Please design the piece that turns a piston's 5 mm lift into 4 mm at each of two jaws. Datum: middle of its head's underside, jaws shut; X along jaw travel, Z up. The guide floor is at Z -0.2 and a lid at Z 12.8. Each steel jaw has a T-slot along a slope through X ±1.7, Z 7.5, at 38.7° to Z: lips 3.2 apart, from 0.2 to 2.55 off the slope, then a room 6 wide out to 5.15. The slots open upward at Z 12.7. Housing keyways, 3.2 wide in X, reach Y ±8.1; the ribs they cut start at Y ±4.5. A bush with a 7 mm bore and a rod seal runs from Z -10.5 to -0.3. The piston bears at Z -19, under an M4 screw that enters 16.5 mm, so that it holds until the piston's closing spring is slack. Axial force reaches 475 N, sometimes all on one jaw. 1,500 a year.

If one jaw takes the whole 475 N, its hook feels 475 / sin 38.7° = 760 N, and the piece is pushed sideways as well. One piece of 16MnCr5, case-hardened, does both jobs: a milled head and a turned rod.

Each slope carries a T-hook with a neck of 3 x 2.6 mm and a head of 5.8 x 2.5 mm. The ledges draw the jaws shut and the backs push them open, so both faces are ground; the neck's height leaves room for the wheel. The neck sees about 760 / (3 x 9) = 28 MPa.

Ribs 3.15 mm wide reach Y ±6.5 in the keyways and share the side load with the rod, ground to 6.96 mm. At 19 mm long, the rod is 6 mm into its bush before the hooks reach the slots, so it pilots the assembly. Its end is tapered to pass the seal. The M4 thread is 17.6 mm deep, a little more than the screw needs.

The model, in build123d:

```python
"""Wedge. The origin is the middle of the head's underside; the rod hangs below it."""

from math import atan2, cos, degrees, radians, sin, tan
from build123d import *

LEAD = 0.3  # lead-in chamfers
SEAL_LEAD, SEAL_LEAD_ANGLE = 0.4, 30  # lead-ins that a seal passes
SEAL_LEAD_H = SEAL_LEAD / tan(radians(SEAL_LEAD_ANGLE))
JAW_STROKE = 4
PISTON_STROKE = 5
WEDGE_ANGLE = degrees(atan2(JAW_STROKE, PISTON_STROKE))
ROD_D = 6.96
KEYWAY_W, KEY_PLAY, KEY_Y = 3.2, 0.05, 6.5  # its guide ribs run in upright slots, and with the bush keep the piston off the bore
KEY_W = KEYWAY_W - KEY_PLAY
WEDGE_Z, WEDGE_H, WEDGE_L, WEDGE_W, CREST = 34.2, 7.5, 26.4, 7.6, 3.4
NECK_W, NECK_T, HOOK_W, HOOK_T = 3, 2.6, 5.8, 2.5  # the T-hooks, with room for a grinding wheel over each working face
HOOK_LEAD = 0.4
ROD_L, RELIEF_W, RELIEF_D = 19, 0.8, 6.6  # the rod is in its bush before the hooks reach the jaws
ROD_THREAD = 17.6  # the screw takes hold while the spring is still slack, and lets go only when it is slack again
PITCH = {2: 0.4, 2.5: 0.45, 3: 0.5, 4: 0.7, 5: 0.8}
CORE = {2: 1.6, 2.5: 2.05, 3: 2.5, 4: 3.3, 5: 4.2}
ON_FLOOR = (Align.CENTER, Align.CENTER, Align.MIN)
HANGING = (Align.CENTER, Align.CENTER, Align.MAX)


def facing(at, way):
    """A place on a face whose outward normal is way."""
    return Plane(origin=at, z_dir=way).location


def under(x, y, z=0):
    return facing((x, y, z), (0, 0, -1))


def core_depth(size, depth):
    """How deep the core hole of a blind thread is drilled."""
    return round(depth + 1.6 * PITCH[size], 1)


def drilled(d, depth, lead=0):
    """A hole down from each current location, with its lead-in."""
    Cylinder(d / 2, depth, align=HANGING, mode=Mode.SUBTRACT)
    if lead:
        Cone(d / 2 - lead, d / 2 + lead, 2 * lead, align=HANGING, mode=Mode.SUBTRACT)


def pointed(d, depth):
    """A hole that ends in the point of its 118 degree drill."""
    drilled(d, depth)
    with Locations((0, 0, -depth)):
        Cone(0, d / 2, d / 2 / tan(radians(59)), align=HANGING, mode=Mode.SUBTRACT)


def tapped(size, depth):
    """A blind thread and its core hole, down from each current location."""
    drilled(size, depth)
    pointed(CORE[size], core_depth(size, depth))


def slope_plane(offset, z0):
    """A plane parallel to the wedge's +X slope and offset from it, in a piece whose origin is at height z0; its x runs along Y."""
    a = radians(WEDGE_ANGLE)
    return Plane(origin=(CREST / 2, 0, WEDGE_Z + WEDGE_H - z0), x_dir=(0, 1, 0), z_dir=(cos(a), 0, sin(a))).offset(offset)


def slope_x(offset, z):
    """X of that plane at height z above the housing's base, where the head's underside lies at WEDGE_Z with the jaws shut."""
    a = radians(WEDGE_ANGLE)
    return CREST / 2 + offset / cos(a) + (WEDGE_Z + WEDGE_H - z) * tan(a)


def wedge_outline():
    """The wedge's head from the side: a roof with blunt eaves, which lead the hooks into their slots."""
    eave = WEDGE_L / 2
    crown = slope_x(NECK_T + HOOK_T, WEDGE_Z + WEDGE_H)
    knee = WEDGE_H - (eave - crown) / tan(radians(WEDGE_ANGLE))
    half = [(eave, 0), (eave, knee), (crown, WEDGE_H)]
    return half + [(-x, z) for x, z in reversed(half)]


def key_outline():
    """A guide rib from the side, with its lead-in."""
    half = [(KEY_W / 2 - HOOK_LEAD, 0), (KEY_W / 2, HOOK_LEAD), (KEY_W / 2, WEDGE_H)]
    return half + [(-x, z) for x, z in reversed(half)]


foot = slope_x(0, WEDGE_Z)
with BuildPart() as wedge:
    # Hooks, with a lead-in at their toes and a slot in each side that leaves the neck
    with BuildSketch(Plane.XZ):
        Polygon(*wedge_outline(), align=None)
    extrude(amount=HOOK_W / 2, both=True)
    chamfer(wedge.edges().group_by(Axis.Z)[0].filter_by(Axis.X), HOOK_LEAD)
    with Locations(slope_plane(0, WEDGE_Z)), GridLocations(NECK_W + HOOK_W, 0, 2, 1):
        Box(HOOK_W, 2 * WEDGE_L, NECK_T, align=ON_FLOOR, mode=Mode.SUBTRACT)
    split(bisect_by=Plane.YZ)
    mirror(about=Plane.YZ)

    # Body and guide ribs
    with BuildSketch(Plane.XZ):
        Polygon((-foot, 0), (foot, 0), (CREST / 2, WEDGE_H), (-CREST / 2, WEDGE_H), align=None)
    extrude(amount=WEDGE_W / 2, both=True)
    with BuildSketch(Plane.XZ):
        Polygon(*key_outline(), align=None)
    extrude(amount=KEY_Y, both=True)

    # Rod, with a grinding relief and a lead-in for its seal
    r = ROD_D / 2
    with BuildSketch(Plane.XZ):
        Polygon((0, 0), (0, -ROD_L), (r - SEAL_LEAD, -ROD_L), (r, SEAL_LEAD_H - ROD_L), (r, -RELIEF_W), (RELIEF_D / 2, -RELIEF_W / 2), (RELIEF_D / 2, 0), align=None)
    revolve(axis=Axis.Z)
    with Locations(under(0, 0, -ROD_L)):
        tapped(4, ROD_THREAD)
        drilled(4, LEAD, LEAD)

result = wedge.part
```
